Twelve coils are wound over the rear end of a servo motor's stator core; this part insulates that end and carries the coils' terminals. Datum: the core's end face and axis, X through a tooth, mm.

- Core: bore 43, twelve teeth 6 wide, slots out to 34.4 with 2.3 mouths. Its outline has four flats 38.5 from the axis, square to X and Y, and is nowhere nearer than 37.7; stay inside it.
- Four 2 mm holes at (±36, ±11.5) are free for locating.
- Slot liners, 0.25 thick, stand 2 out of each slot and must not slide out.
- Coils: 0.68 wire, 66 turns, wound tight by a needle that passes through the slot mouths.
- 24 terminal pins, 1 across and 7.6 long, at 35 along each tooth and 5.5 to either side, ending at 11.
- A circuit board rests at 8.8.
- Up to 130 °C; resin is moulded over it later.
- 30,000 a year.

A single ring for all twelve teeth places every pin in one go, so the board drops on. It is moulded in flame-retardant PBT-GF30 over the pins, which are held over 4 mm.

A 2.2 mm neck repeats the slots' outline round the liners' ends, and the step above it traps them. Over each tooth a saddle with 0.8 mm edge radii lets the wire turn without a sharp corner. The end turns lie between an outer ring 7.4 high and inner cheeks 5.2 high, both drafted 0.6°. Twelve small pads rise to 8.8 and carry the board.

Four pegs, 2.08 across, press into the core's 2 mm holes and clock the ring. They stand on ears, because the ring itself is 73.6 across and barely reaches the holes.

The model, in build123d:

```python
"""Terminal insulator."""

import functools
import math
from build123d import *

TEETH = 12  # the first tooth lies along X
HALF_PITCH = 180 / TEETH
STATOR_BORE = 43
STATOR_SHEET = 0.35
TOOTH_W, TIP_BACK, SLOT_BACK, SLOT_R = 6, STATOR_BORE / 2 + 1, 34.4, 0.4
LINER_T = 0.25
LINER_FIT = 0.03
LINING = LINER_FIT + LINER_T
LINER_LAP, LINER_PLAY = 2, 0.2  # at each end the liner runs past the core, beside the insulator's neck and under its step
NEEDLE_LANE = 1.8  # stays open between two coils, up to the yoke
SLOT_MOUTH = NEEDLE_LANE + 2 * LINER_T
NECK_H, SADDLE_R = LINER_LAP + LINER_PLAY, 0.8
SADDLE_W = TOOTH_W + 2 * LINING
COIL_IN = TIP_BACK + LINING
INSULATOR_OD, INNER_CHEEK_H, CHEEK_H, CHEEK_DRAFT = 73.6, 5.2, 7.4, 0.6
PEG_AT, PEG_HOLE, PEG_GRIP, PEG_SHEETS, PEG_LEAD = (36, 11.5), 2, 0.08, 7, 0.3  # four pegs hold and clock each insulator on the core
EAR_D, EAR_BLEND = 3.6, 1.2  # ears carry the pegs out to where the yoke is wide, clear of the teeth's flux
BOARD_PAD_AT, BOARD_PAD, BOARD_PAD_H = 35.7, (1.6, 4), 8.8
PIN_AT = (35, 5.5)
PIN_D = 1
PIN_FOOT = 3.4
BELOW = (Align.CENTER, Align.CENTER, Align.MIN)


def tan(degrees):
    return math.tan(math.radians(degrees))


def turned(point, degrees):
    c, s = math.cos(math.radians(degrees)), math.sin(math.radians(degrees))
    return point[0] * c - point[1] * s, point[0] * s + point[1] * c


def lane(x, gap=NEEDLE_LANE):
    """Half the width that a tooth and its coil may take at x, beside a gap along the slot's middle."""
    return x * tan(HALF_PITCH) - gap / 2 / math.cos(math.radians(HALF_PITCH))


def mirrored(points):
    """One side of an outline that is symmetric about X, and then the other."""
    return [*points, *[(x, -y) for x, y in points[::-1]]]


def level(z):
    return Plane.XY.offset(z)


def near(vertices, *points):
    return [min(vertices, key=lambda v: math.hypot(v.X - x, v.Y - y)) for x, y in points]


def discs(points, d):
    with BuildSketch() as s:
        with Locations(*points):
            Circle(d / 2)
    return s.sketch


TOOTH_ANGLES = [360 / TEETH * k for k in range(TEETH)]
PEGS = mirrored([(PEG_AT[0] * way, PEG_AT[1]) for way in (1, -1)])
PEG_H = PEG_SHEETS * STATOR_SHEET + PEG_LEAD


def slot_side(inset, gap):
    """One side of a slot whose middle lies along X, inset from the iron: its corners at the yoke, behind the tooth's tip, and at a gap in the middle."""
    flank, back, tip, cos = TOOTH_W / 2 + inset, SLOT_BACK - inset, TIP_BACK + inset, math.cos(math.radians(HALF_PITCH))
    return [(back, back * tan(HALF_PITCH) - flank / cos), turned((tip, -flank), HALF_PITCH), (tip / cos - gap / 2 * tan(HALF_PITCH), gap / 2)]


def slot():
    """One slot, with its mouth running out into the bore."""
    side = slot_side(0, SLOT_MOUTH)
    with BuildSketch() as s:
        Polygon(*mirrored([*side, (STATOR_BORE / 2 - 1.5, SLOT_MOUTH / 2)]), align=None)
        fillet(near(s.vertices(), *mirrored(side)), SLOT_R)
    return s.sketch


def coil_room():
    """All that lies inside the liners' backs."""
    x, y = slot_side(LINING, NEEDLE_LANE)[0]
    with BuildSketch() as s:
        Polygon(*[turned((x, y * way), a + HALF_PITCH) for a in TOOTH_ANGLES for way in (-1, 1)], align=None)
    return s.sketch


COIL_OUT = turned(slot_side(LINING, NEEDLE_LANE)[0], -HALF_PITCH)[0]


def neck_outline():
    """An insulator's rim on the core, with an ear over each peg."""
    with BuildSketch() as s:
        Circle(INSULATOR_OD / 2)
        add(discs(PEGS, EAR_D))
        fillet([v for v in s.vertices() if abs(math.hypot(v.X, v.Y) - INSULATOR_OD / 2) < 0.01 and abs(v.Y) > EAR_D], EAR_BLEND)
    return s.sketch


def cheeks(draft):
    """An insulator's outer ring and its twelve inner cheeks, between which the end turns lie."""
    with BuildPart() as p:
        with BuildSketch(level(NECK_H)):
            Circle(INSULATOR_OD / 2)
        extrude(amount=CHEEK_H - NECK_H, taper=draft)
        with BuildSketch(level(NECK_H)):
            add(coil_room())
        extrude(amount=CHEEK_H - NECK_H, taper=-draft, mode=Mode.SUBTRACT)
        with BuildSketch(level(NECK_H)):
            with PolarLocations(0, TEETH):
                Polygon(*mirrored([(x, lane(x, SLOT_MOUTH)) for x in (COIL_IN, COIL_IN - 4)]), align=None)
            Circle(STATOR_BORE / 2, mode=Mode.SUBTRACT)
        extrude(amount=INNER_CHEEK_H - NECK_H, taper=draft)
    return p.part


def board_pads():
    with BuildPart() as p:
        with Locations((0, 0, CHEEK_H)), PolarLocations(BOARD_PAD_AT, TEETH):
            Box(*BOARD_PAD, BOARD_PAD_H - CHEEK_H, align=BELOW)
    return p.part


@functools.cache
def make_tooth_insulator():
    """One ring for all teeth. Its neck carries on the slots' outline round the liners' ends; the step above keeps them in."""
    with BuildPart() as p:
        with BuildSketch():
            add(neck_outline())
            Circle(STATOR_BORE / 2, mode=Mode.SUBTRACT)
            with PolarLocations(0, TEETH, HALF_PITCH):
                add(slot(), mode=Mode.SUBTRACT)
        extrude(amount=NECK_H)
        add(cheeks(CHEEK_DRAFT))
        with BuildPart(mode=Mode.PRIVATE) as saddle:
            with BuildSketch(Plane.YZ.offset(COIL_IN - 0.3)):
                with Locations((0, NECK_H)):
                    SlotOverall(SADDLE_W, 2 * SADDLE_R)
            extrude(amount=COIL_OUT - COIL_IN + 0.6)
            split(bisect_by=level(NECK_H))
        with PolarLocations(0, TEETH):
            add(saddle.part)
        with BuildPart(mode=Mode.PRIVATE) as peg:
            with Locations((0, 0, -PEG_H)):
                Cylinder((PEG_HOLE + PEG_GRIP) / 2, PEG_H, align=BELOW)
            chamfer(peg.edges().sort_by(Axis.Z)[0], PEG_LEAD)
        with Locations(*PEGS):
            add(peg.part)
    return p.part


TERMINALS = [turned((PIN_AT[0], PIN_AT[1] * way), a) for a in TOOTH_ANGLES for way in (-1, 1)]  # each coil's start, then its end


def terminal_ring():
    with BuildPart() as p:
        add(make_tooth_insulator())
        add(board_pads())
    return p.part


with BuildPart() as p:
    add(terminal_ring())
    with Locations(*[(x, y, CHEEK_H) for x, y in TERMINALS]):
        Hole(PIN_D / 2, CHEEK_H - PIN_FOOT)

result = p.part
```
